- Rear end piece of a servomotor: centres the rotor's rear bearing and carries a holding brake in front and a resolver behind.
- Datum: the joint with the motor body; sizes run rearward.
- Motor body: 73 mm square, bored 66.5 mm, 6 mm deep. Four M4 tie screws on a 75 mm diagonal circle pass through, with their heads on the rear face at 30 mm.
- Brake: 60 mm across, its back at 10 mm, with three M3 screws on a 52.5 mm circle at 30, 150 and 270 degrees.
- Bearing 12 x 32 x 10 mm, front face at 12 mm, held both ways.
- Resolver: flange 40 mm across and 2 mm thick, from 26 mm. It is turned to align it, then clamped by a ring with three M3 screws on a 48 mm circle at the same angles.
- Rear cover: bored 63 mm, 6 mm deep, with M3 screws 31.5 mm to each side and 15 mm above and below the axis.
- Six leads and a flat plug pass at the top, and on through a channel along the top of the brake, 12 mm wide and open outward from 23.5 mm above the axis.
- Brake torque 4.2 N m. IP65. 2,000 a year.

Brake, bearing and resolver share one axis, so one casting holds all three. A356 is cast in a permanent die, which suits 2,000 a year, and is turned from both sides.

From the front, a 60 mm bore centres the brake. From the rear come the bearing seat, with 0.01 mm of press and a circlip groove behind it, and a 40.04 mm bore in which the resolver can turn. The lugs' faces end 0.15 mm short of the resolver's flange, so the clamp grips the resolver before it meets them.

A spigot 5 mm long with an O-ring groove stands at each end, for body and cover.

Around the bearing boss the casting is cored out down to a 5 mm floor, which saves metal and avoids a thick mass. Three lugs remain. Each takes a brake screw from the front and a clamp screw from behind, and the blind holes end more than 1 mm apart.

A 12 x 6 mm slot at the top passes the leads. The sides have 1 degree of draft.

CAD program (CadQuery, mm):

```python
"""Rear shield."""

import math
import cadquery as cq

BEARING_FIT = 0.01  # interference of the bearing's outer ring in its seat
SLIP = 0.04
LEAD_IN = 0.5  # usual chamfer
DIE_DRAFT = 1.5  # degrees, die castings
DRILL_POINT = 140
PITCH = {2.5: 0.45, 3: 0.5, 4: 0.7, 6: 1, 8: 1.25, 12: 1.75}
CLEARANCE = {3: 3.4, 4: 4.5, 6: 6.6, 8: 9}
CORD_GROOVE = 2
CORD_DEPTH = 1.15
CORD_LAND = 1.5
SHIELD_CLIP = (33.7, 1.3, 1.2, 3.2, 5.4, 6.6, 2.5)  # DIN 472 32 x 1.2
BODY, BODY_CORNER_D = 73, 92.5
TIE_PCD = 75
TIE_SCREW = 4
BODY_SPIGOT_D = 66.5
MOTOR_SPIGOT_L = 5
SHIELD_L = 30
SHIELD_DRAFT = 1
TOP_PAD_W, TOP_PAD_H, TOP_PAD_Z = 52, 1.5, 1.5
BRAKE_SEAT_Z, SHIELD_FLOOR_Z, LUG_W = 10, 15, 9
REAR_BEARING, REAR_SEAT_Z, REAR_BOSS_D = (12, 32, 10), 12, 46  # 6201
RESOLVER_FLANGE_D = 40
RESOLVER_FLANGE_T = 2
RESOLVER_Z = 26
CLAMP_PCD = 48
CLAMP_DEPTH = 6.7
LEAD_HOLE, LEAD_HOLE_R = (12, 6), 25.5  # the resolver's leads pass here with their plug
COVER_SPIGOT_D = 63
COVER_SPIGOT_BORE = 57.5
COVER_SCREW = 3
COVER_SCREW_GRID = (63, 30)
COVER_SCREW_DEPTH = 7
CLAMP_Z = RESOLVER_Z + RESOLVER_FLANGE_T
LUG_Z = CLAMP_Z - 0.15  # the clamp bears on the resolver's flange before it meets the lugs
SHIELD_CLIP_Z = REAR_SEAT_Z + REAR_BEARING[2]
BRAKE_D = 60
BRAKE_PCD = 52.5
BRAKE_SCREW = 3
BRAKE_SCREW_DEPTH = 7.2
BRAKE_ANGLES = (30, 150, 270)
BRAKE_HOLES, CLAMP_HOLES = ([(pcd / 2 * math.cos(math.radians(a)), pcd / 2 * math.sin(math.radians(a))) for a in BRAKE_ANGLES] for pcd in (BRAKE_PCD, CLAMP_PCD))
SHIELD_FRONT_BORE = [(BRAKE_D, -MOTOR_SPIGOT_L, LEAD_IN), (BRAKE_D, BRAKE_SEAT_Z), (REAR_BEARING[1] - 5, BRAKE_SEAT_Z)]
SHIELD_REAR_BORE = [(REAR_BEARING[1] - 5, REAR_SEAT_Z), (REAR_BEARING[1] - BEARING_FIT, REAR_SEAT_Z), (REAR_BEARING[1] - BEARING_FIT, RESOLVER_Z, LEAD_IN), (RESOLVER_FLANGE_D + SLIP, RESOLVER_Z),
                    (RESOLVER_FLANGE_D + SLIP, LUG_Z, 0.3), (COVER_SPIGOT_BORE, LUG_Z), (COVER_SPIGOT_BORE, SHIELD_L + MOTOR_SPIGOT_L)]


def tan(degrees):
    return math.tan(math.radians(degrees))


def polar(r, degrees):
    return r * math.cos(math.radians(degrees)), r * math.sin(math.radians(degrees))


def corners(pcd):
    """Four places on the diagonals."""
    return [polar(pcd / 2, 45 + 90 * k) for k in range(4)]


def grid(size):
    return [(sx * size[0] / 2, sy * size[1] / 2) for sx, sy in ((1, 1), (-1, 1), (-1, -1), (1, -1))]


def chamfered(outline):
    """The outline's points, with its chamfers cut."""
    points = []
    for k, (d, z, *size) in enumerate(outline):
        if not size:
            points.append((d, z))
            continue
        for other_d, other_z, *_ in (outline[k - 1], outline[(k + 1) % len(outline)]):
            share = size[0] / math.hypot((other_d - d) / 2, other_z - z)
            points.append((d + (other_d - d) * share, z + (other_z - z) * share))
    return points


def half_section(outline):
    """A closed outline to revolve about z."""
    return cq.Workplane("XZ").polyline([(d / 2, z) for d, z in chamfered(outline)]).close()


def shaft_section(outline):
    return half_section([(0, outline[0][1]), *outline, (0, outline[-1][1])])


def bore_section(outline):
    """The room inside a bore; it runs out past both mouths, which take their chamfers."""
    (d0, z0, *_), (d1, z1, *_) = outline[0], outline[-1]
    first = [(d0 + 2 * outline[0][2], z0), (d0, z0 + outline[0][2])] if len(outline[0]) > 2 else [(d0, z0)]
    last = [(d1, z1 - outline[-1][2]), (d1 + 2 * outline[-1][2], z1)] if len(outline[-1]) > 2 else [(d1, z1)]
    return shaft_section([(first[0][0], z0 - 1), *first, *outline[1:-1], *last, (last[-1][0], z1 + 1)])


def ring_section(bore, outside, z0, z1):
    return half_section([(bore, z0), (outside, z0), (outside, z1), (bore, z1)])


def cord_z(shoulder, way):
    """The middle of the O-ring on a spigot that stands on that shoulder."""
    return shoulder + way * (CORD_LAND + CORD_GROOVE / 2)


def cord_groove(seat_d, shoulder, way):
    middle = cord_z(shoulder, way)
    return ring_section(seat_d - 2 * CORD_DEPTH, seat_d + 1, middle - CORD_GROOVE / 2, middle + CORD_GROOVE / 2)


def spigot_section(seat_d, shoulder, length, play=SLIP):
    return shaft_section([(seat_d - play, shoulder), (seat_d - play, shoulder + length, LEAD_IN)])


def square_sketch(plane, side, corner_d):
    """A square with turned corners, drawn on that workplane."""
    half = side / 2
    end = math.sqrt((corner_d / 2) ** 2 - half**2)
    mid = corner_d / 2 * math.sqrt(0.5)
    return (
        plane.moveTo(half, -end)
        .lineTo(half, end)
        .threePointArc((mid, mid), (end, half))
        .lineTo(-end, half)
        .threePointArc((-mid, mid), (-half, end))
        .lineTo(-half, -end)
        .threePointArc((-mid, -mid), (-end, -half))
        .lineTo(end, -half)
        .threePointArc((mid, -mid), (half, -end))
        .close()
    )


def tapped_hole(size, depth):
    """A blind tapped hole that goes down from z = 0, with its core hole and the drill's point."""
    core, floor = drill_size(size), drill_depth(size, depth)
    return half_section([(0, 0), (size, 0), (size, -depth), (core, -depth), (core, -floor), (0, -floor - core / 2 / tan(DRILL_POINT / 2))]).revolve()


def drill_size(size):
    return {2.5: 2.05, 8: 6.8, 12: 10.2}.get(size, round(size - PITCH[size], 1))


def drill_depth(size, depth):
    return depth + 1.6 * PITCH[size]


def drafted_square(side, corner_d, z_wide, z_narrow, draft):
    less = 2 * abs(z_wide - z_narrow) * tan(draft)
    wide = square_sketch(cq.Workplane("XY", origin=(0, 0, z_wide)), side, corner_d)
    return square_sketch(wide.workplane(offset=z_narrow - z_wide), side - less, corner_d - less).loft(ruled=True)


def ring_pocket(inner_d, outer_d, floor, mouth):
    """A cored ring with draft and a rounded floor."""
    lean = 2 * (mouth - floor) * tan(2 * DIE_DRAFT)
    pocket = half_section([(inner_d, mouth), (inner_d + lean, floor), (outer_d - lean, floor), (outer_d, mouth)]).revolve()
    return pocket.faces("<Z").edges().fillet(1.5)


def shield_casting():
    # a low pad on top, behind the terminal box that stands on the motor body
    pad_h = 2 * (3 + TOP_PAD_H)
    less = 2 * (SHIELD_L - TOP_PAD_Z) * tan(SHIELD_DRAFT)
    pad = (
        cq.Workplane("XY", origin=(0, BODY / 2 - 3, SHIELD_L))
        .rect(TOP_PAD_W, pad_h)
        .workplane(offset=TOP_PAD_Z - SHIELD_L)
        .rect(TOP_PAD_W - less, pad_h - less)
        .loft(ruled=True)
        .faces("<Z")
        .edges("<X or >X")
        .fillet(3)
    )
    return drafted_square(BODY + 0.4, BODY_CORNER_D + 0.4, SHIELD_L, 0, SHIELD_DRAFT).union(pad)


def shield_pockets(mouth):
    """Cored between the bearing boss and the wall; three lugs take the screws of brake and resolver."""
    lugs = (
        cq.Workplane("XY", origin=(0, 0, SHIELD_FLOOR_Z))
        .polarArray(CLAMP_PCD / 2, BRAKE_ANGLES[0], 360, len(BRAKE_ANGLES))
        .rect(2 * LUG_W, LUG_W + 1)
        .extrude(mouth - SHIELD_FLOOR_Z, taper=2 * DIE_DRAFT)
    )
    return ring_pocket(REAR_BOSS_D - 1, COVER_SPIGOT_BORE, SHIELD_FLOOR_Z, mouth).cut(lugs)


shield = shield_casting()
for seat_d, shoulder, way in ((BODY_SPIGOT_D, 0, -1), (COVER_SPIGOT_D, SHIELD_L, 1)):
    shield = shield.union(spigot_section(seat_d, shoulder, way * MOTOR_SPIGOT_L).revolve())
    shield = shield.cut(cord_groove(seat_d, shoulder, way).revolve())
shield = shield.cut(bore_section(SHIELD_FRONT_BORE + SHIELD_REAR_BORE).revolve())
shield = shield.cut(cq.Workplane("XY", origin=(0, 0, SHIELD_CLIP_Z)).circle(SHIELD_CLIP[0] / 2).extrude(SHIELD_CLIP[1]))
shield = shield.cut(shield_pockets(CLAMP_Z + 1))
shield = shield.cut(cq.Workplane("XY").pushPoints(corners(TIE_PCD)).circle(CLEARANCE[TIE_SCREW] / 2).extrude(SHIELD_L))
for x, y in BRAKE_HOLES:
    shield = shield.cut(tapped_hole(BRAKE_SCREW, BRAKE_SCREW_DEPTH).rotate((0, 0, 0), (1, 0, 0), 180).translate((x, y, BRAKE_SEAT_Z)))
for x, y in CLAMP_HOLES:
    shield = shield.cut(tapped_hole(BRAKE_SCREW, CLAMP_DEPTH).translate((x, y, LUG_Z)))
for x, y in grid(COVER_SCREW_GRID):
    shield = shield.cut(tapped_hole(COVER_SCREW, COVER_SCREW_DEPTH).translate((x, y, SHIELD_L)))
shield = shield.cut(cq.Workplane("XY", origin=(0, LEAD_HOLE_R, BRAKE_SEAT_Z)).slot2D(*LEAD_HOLE).extrude(CLAMP_Z - BRAKE_SEAT_Z))

result = shield
```
